Requirements for the input shaft of a robot's wrist reducer, driven by a belt pulley. Positions are along the axis from the reducer's input face, positive outward.

- Wave generator: 8 mm bore from −17 to −7, 2 mm keyway, closed at −17 by a web with a 3.4 mm screw hole.
- Lip seal for a 10 mm shaft: −6.5 to −2.5.
- Two ball bearings, 8 × 19 × 6: from −2 to 4 and from 6.5 to 12.5. A housing holds their outer rings; 2.5 mm spacers follow each inner ring.
- Pulley: 8 mm bore from 15 to 22.5, 2 mm keyway, held by an end washer with a 3.2 mm hole.
- Speed 3,000 rpm; peak torque 0.68 N m, reversing.
- The shaft may not float endwise.
- The bearings are fitted by hand.
- 300 a year.

Everything on this shaft slides on from one end or the other against a single collar. The collar is 10 mm across, from −7 to −2. It serves as the seal's running surface, and its two faces are the stops for generator and bearings.

One M3 screw in the outer end draws pulley, spacers and both inner rings against the collar, so nothing can float. The shaft ends at 22, half a millimetre inside the pulley, so that the washer presses on the pulley and not on the shaft. A second M3 holds the generator. That end has such a gap too: the generator's bore is 10 mm deep, and on a stub of 10 mm the web might land on the shaft before the generator meets the collar. So the stub is 9.5 mm long and ends at −16.5.

C45 is ample: 0.68 N m on the 6.8 mm left under a key seat gives about 16 × 680 / (π × 6.8³) = 11 MPa. The shaft is turned, with two milled seats for 2 × 2 × 6 keys, 1.2 mm deep. At 4 mm radius each key carries 170 N. Blackening protects the steel and hardly changes its size.

Turning alone doesn't finish this shaft. A bearing's bore is 7.992 to 8.000 mm, so journals of 8.00 mm would leave no play for fitting by hand. They are drawn at 7.99 mm and ground to g6, 7.986 to 7.995 mm, the usual fit for an inner ring that slides. The wheel may leave a radius of up to 0.2 mm beside the collar, which the bearing's 0.3 mm chamfer clears. In a soft, turned collar the lip would wear a groove, and the turning marks would pump grease past the lip in one sense of rotation. So the collar is induction hardened to at least 45 HRC, which C45 reaches easily, and plunge ground to Ra 0.2 to 0.8 µm.

The model, in build123d:

```python
"""J5 shaft."""

import math
from collections import namedtuple
from dataclasses import dataclass
from build123d import *

SLIDE = 0.01  # the play of a bearing ring that slides home: a journal g6
GROOVE_W = 4
PITCH = {3: 0.5, 4: 0.7, 5: 0.8, 6: 1, 8: 1.25, 10: 1.5, 12: 1.75, 16: 2, 20: 2.5}
KEYS = {8: (2, 1), 14: (5, 2.3), 19: (6, 2.8), 22: (6, 2.8)}  # DIN 6885 by shaft: width, depth in the hub
WAYS = {"+x": (1, 0, 0), "-x": (-1, 0, 0), "+y": (0, 1, 0), "-y": (0, -1, 0), "+z": (0, 0, 1), "-z": (0, 0, -1)}
CENTRE = [(0, 0)]


def box(u0, u1, v0, v1, r=0):
    return [(u0, v0, r), (u1, v0, r), (u1, v1, r), (u0, v1, r)]


def point(way, at, u=0, v=0):
    """The point at that place along the axis of way; u and v are the other two coordinates, in the order x, y, z."""
    return {"x": (at, u, v), "y": (u, at, v), "z": (u, v, at)}[way[1]]


def facing(way, at, u=0, v=0, turn=0):
    """A place whose z points that way."""
    return Plane(point(way, at, u, v), x_dir=(0, 1, 0) if way[1] == "x" else (1, 0, 0), z_dir=WAYS[way]).location * Rot(0, 0, turn)


@dataclass(frozen=True)
class Holes:
    """Like holes in a face that looks one way. kind: drill, tap, ream, bore or groove. seat: diameter and height of a spot face over them."""

    way: str
    at: float
    points: list
    d: float
    depth: float
    kind: str = "drill"
    seat: tuple = None
    lead: float = 0
    through: bool = False
    fine: float = None  # the pitch of a fine thread

    @property
    def pitch(self):
        return self.fine or PITCH[self.d]

    @property
    def core(self):
        return round(self.d - self.pitch + 0.01, 1)

    @property
    def drilled(self):
        return self.depth + 3 * self.pitch if self.kind == "tap" and not self.through else self.depth

    @property
    def floor(self):
        return self.at - sum(WAYS[self.way]) * self.depth

    def places(self, above=0):
        return [facing(self.way, self.at, *p) * Pos(0, 0, above) for p in self.points]


def tapped(way, at, points, size, depth, **more):
    return Holes(way, at, points, size, depth, "tap", **more)


Flat = namedtuple("Flat", "way at outline height")
WAVE_SHAFT_END = 17
B698 = (8, 19, 6)
J5_SEAL = (10, B698[1], 4)
J5_INNER_Z = -2
J5_SHAFT_END = 22
J5_STUB_END = 0.5 - WAVE_SHAFT_END  # short of the generator's web, so that the generator meets the collar
# The seal runs on the collar, which is induction hardened and plunge ground
J5_SHAFT = [(0, J5_STUB_END), (B698[0], J5_STUB_END, -0.3), (B698[0], -7), (J5_SEAL[0], -7), (J5_SEAL[0], J5_INNER_Z, -0.3), (B698[0] - SLIDE, J5_INNER_Z),
            (B698[0] - SLIDE, J5_SHAFT_END, -0.3), (0, J5_SHAFT_END)]
J5_SHAFT_HOLES = [tapped("-z", J5_STUB_END, CENTRE, 3, 7), tapped("+z", J5_SHAFT_END, CENTRE, 3, 7.5)]
KEY_L, KEY_SEAT, J5_KEYS = 6, 1.2, (-12, 18.3)


def outline(points, axis="+z", at=0):
    """A sketch square to an axis through (u, v) corners; a third number rounds the corner, or chamfers it if negative."""
    plane = {"x": Plane.YZ.offset(at), "y": Plane.XZ.offset(-at), "z": Plane.XY.offset(at)}[axis[1]]
    with BuildSketch(plane) as sketch:
        Polygon([p[:2] for p in points], align=None)
        for u, v, size in (p for p in points if len(p) == 3 and p[2]):
            corner = sketch.vertices().sort_by_distance((u, v))[0]
            fillet(corner, size) if size > 0 else chamfer(corner, -size)
    return sketch.sketch


def prism(points, axis, start, end, taper=0, round_end=0, mode=Mode.ADD):
    """Extrudes an outline along an axis from start to end, with draft, and rounds the edges of the far end."""
    way = Vector(WAYS["+" + axis]) * math.copysign(1, end - start)
    with BuildPart() as solid:
        face = outline(points, "+" + axis, start).face()
        extrude(face if face.normal_at().dot(way) > 0 else -face, abs(end - start), taper=taper)
        if round_end:
            fillet(solid.faces().sort_by(Axis((0, 0, 0), way))[-1].edges(), round_end)
    add(solid.part, mode=mode)


def revolved(profile):
    """The solid of a profile of (diameter, z) corners."""
    with BuildPart() as solid:
        revolve(outline([(d / 2, *rest) for d, *rest in profile], "+y"), Axis.Z)
    return solid.part


def spin(profile, axis="z", centre=(0, 0), mode=Mode.ADD):
    add(facing("+" + axis, 0, *centre) * revolved(profile), mode=mode)


def machine(*features):
    """Cuts flats, bores and holes."""
    for f in features:
        if isinstance(f, Flat):
            prism(f.outline, f.way[1], f.at, f.at + sum(WAYS[f.way]) * f.height, mode=Mode.SUBTRACT)
            continue
        top = [(0, f.seat[1]), f.seat, (f.seat[0], 0)] if f.seat else [(0, 0)]
        mouth = [(f.d + 2 * f.lead, 0), (f.d, -f.lead)] if f.lead else [(f.d, 0)]
        core = [(f.core, -f.depth), (f.core, -f.drilled)] if f.drilled > f.depth else []
        tool = revolved(box(f.d - 2 * GROOVE_W, f.d, -f.depth, 0) if f.kind == "groove" else [*top, *mouth, (f.d, -f.depth), *core, (0, -f.drilled)])
        add([place * tool for place in f.places()], mode=Mode.SUBTRACT)


def slot(centre, length, width, angle=0):
    with BuildSketch() as sketch, Locations(centre):
        SlotOverall(length, width, angle)
    return sketch.sketch


with BuildPart() as shaft:
    spin(J5_SHAFT)
    machine(*J5_SHAFT_HOLES)
    for z in J5_KEYS:  # DIN 6885 seats
        extrude(Plane.YZ.offset(B698[0] / 2 - KEY_SEAT) * slot((0, z), KEY_L, KEYS[B698[0]][0], 90), KEY_SEAT, mode=Mode.SUBTRACT)

result = shaft.part
```
